- Closes the top and rear of a battery module's case and helps to hold the cell block down.
- Datum: x from the middle, y back from the front, z up from the underside.
- Corner posts: inner faces at x ±220; the front ones cover y 0 to 40, the rear ones y 700 to 740.
- Side rails between the posts: flat tops at z 226.5, x ±240 to ±260.
- Cell block: two end plates with tops at z 220.5. M6 bolts with heads 10 mm across and 6 mm high pass down through them at x ±150, y 68.65 and 717.35.
- The case floor has a rear lip, inner face at y 738, 20 mm high.
- Live bars reach z 217.2 and need 8 mm of air. Plastic props among them end at z 226.2. The bars run forward to y 18, the props only to y 88. Under the front edge, from x -217 to 0, stands a plastic wall with its top at z 225.
- Sometimes a cable tray's legs stand on it, x ±240, y 42 to 95.
- Next module at z 250. 32,000 a year.

Top and rear wall are one sheet of 1.5 mm DC01, stamped, folded once and powder-coated. The rear wall's foot tucks in front of the floor's lip and overlaps it by 15.5 mm, so the back needs no screws.

The end plates stop 6 mm below the lid's underside. Four dimples, 6 mm deep with a 14 mm flat, reach down to them. The bolts therefore clamp lid, end plates and floor in one stack, and don't bend the sheet. The bolt heads are 6 mm high too, so they end flush with the top at z 228.

The underside is at z 226.5, which leaves 9.3 mm over the live bars. If someone leans on the lid behind y 88, it meets the plastic props after 0.3 mm, so thin sheet is enough there. The front 88 mm has no props. Left of the middle the plastic wall stops its edge after 1.5 mm, but right of the middle the edge is free: a hand's 250 N bends it by at least 5 mm, which leaves the live bar below less than 5 mm of the 8 mm of air that it needs. A self-adhesive polycarbonate film, V0 and 0.5 mm thick, therefore lines the underside of the front, x ±130 and y 2 to 86, so that no push brings steel to the bars. It starts 16 mm before them, which keeps them clear of the bare edge too, and it ends short of the props, where it would more than fill the 0.3 mm. It is stuck on after coating, and the model shows the steel alone.

Between the posts the top widens to 516 mm and lies 18 mm over each rail. That closes the sides and gives the cable tray's legs a seat.

The model, in build123d:

```python
"""Lid."""

import math
from build123d import *

FRAME_W = 520
FRAME_D = 740
SIDES = (-1, 1)
CLEAR = {3: 3.4, 4: 4.5, 5: 5.5, 6: 6.6, 8: 9}  # clearance holes, ISO 273 medium
TUBE = 40
RAIL_L = FRAME_D - 2 * TUBE
CASE_W = FRAME_W - 2 * TUBE
CASE_H = 228
TRAY_T = 2
LID_T = 1.5
CELL_T = 71.7
CELLS_IN_ROW = 8
CELL_PITCH = 78
BLOCK_Y = 393
LINER_T = 0.5
BLOCK_L = (CELLS_IN_ROW - 1) * CELL_PITCH + CELL_T
END_T = 30
END_Y = [BLOCK_Y + s * (BLOCK_L / 2 + LINER_T) for s in SIDES]
TIE_X = 150
TIE_OUT = END_T / 2
TIE_L = 222
TIE_SEAT = 14
TIE_Y = [y + s * TIE_OUT for y, s in zip(END_Y, SIDES)]
LOW = (Align.CENTER, Align.CENTER, Align.MIN)


def strip(middle, t, r=None):
    """Section of sheet t thick along a middle line, with the inside radius r (or t) at each bend."""
    r = r or t
    points = [Vector(*p) for p in middle]
    ways = [(b - a).normalized() for a, b in zip(points, points[1:])]
    lefts = [Vector(-w.Y, w.X) * (t / 2) for w in ways]
    with BuildSketch() as section:
        with BuildLine():
            for side in SIDES:
                at = points[0] + lefts[0] * side
                for k, corner in enumerate(points[1:-1]):
                    reach = (r + t / 2) * math.tan(math.radians(ways[k].get_angle(ways[k + 1])) / 2)
                    start = corner - ways[k] * reach + lefts[k] * side
                    Line(at, start)
                    at = corner + ways[k + 1] * reach + lefts[k + 1] * side
                    TangentArc(start, at, tangent=ways[k])
                Line(at, points[-1] + lefts[-1] * side)
            for k in (0, -1):
                Line(points[k] - lefts[k], points[k] + lefts[k])
        make_face()
    return section.sketch


def along_x(section, x0, x1):
    """Extrudes a section in (y, z) from x0 to x1."""
    extrude(Plane.YZ.offset(min(x0, x1)) * section, abs(x1 - x0), dir=(1, 0, 0))


def span(middle, size):
    return middle - size / 2, middle + size / 2


def block(xs, ys, zs, mode=Mode.ADD):
    """A box between pairs of coordinates."""
    with Locations(tuple(sum(pair) / 2 for pair in (xs, ys, zs))):
        Box(*(abs(b - a) for a, b in (xs, ys, zs)), mode=mode)


def emboss(places, d, h, t, hole):
    """Round embosses with 45 degree walls and a hole, on the face of sheet t thick."""
    with Locations(*places):
        Cone(d / 2 + h, d / 2, h, align=LOW)
        with Locations((0, 0, -t)):
            Cone(d / 2 + h, d / 2, h, align=LOW, mode=Mode.SUBTRACT)
        Cylinder(hole / 2, h, align=LOW, mode=Mode.SUBTRACT)


def round_corners(piece, t, r):
    """Rounds the sharp corners of a sheet piece's blank."""
    edges, meet = piece.edges(), {}
    for edge in edges:
        for end in edge.vertices():
            meet.setdefault(end, []).append(edge)
    across = [edge for edge in edges.filter_by(GeomType.LINE) if abs(edge.length - t) < 1e-4]
    fillet([edge for edge in across if all(side == edge or side.geom_type == GeomType.LINE and side.length > 2.1 * r
                                           for end in edge.vertices() for side in meet[end])], r)


def lid_shell(height):
    """The top between the posts, folded down into the rear wall, which tucks in front of the case floor's lip"""
    z, y = height - LID_T / 2, FRAME_D - TRAY_T - LID_T / 2
    along_x(strip([(0, z), (y, z), (y, 2 * TRAY_T + 0.5)], LID_T), *span(0, CASE_W - 1))


with BuildPart() as lid:  # the steel alone; an insulating film, 260 x 84 x 0.5, is stuck under its front after coating
    lid_shell(CASE_H)
    block(span(0, FRAME_W - 2 * TRAY_T), span(FRAME_D / 2, RAIL_L - 1), (CASE_H - LID_T, CASE_H))
    seats = [Location((s * TIE_X, y, CASE_H - LID_T), (180, 0, 0)) for s in SIDES for y in TIE_Y]
    round_corners(lid, LID_T, 1.5)
    emboss(seats, TIE_SEAT, CASE_H - TIE_L, LID_T, CLEAR[6])  # the tie bolts' heads lie flush

result = lid.part
```
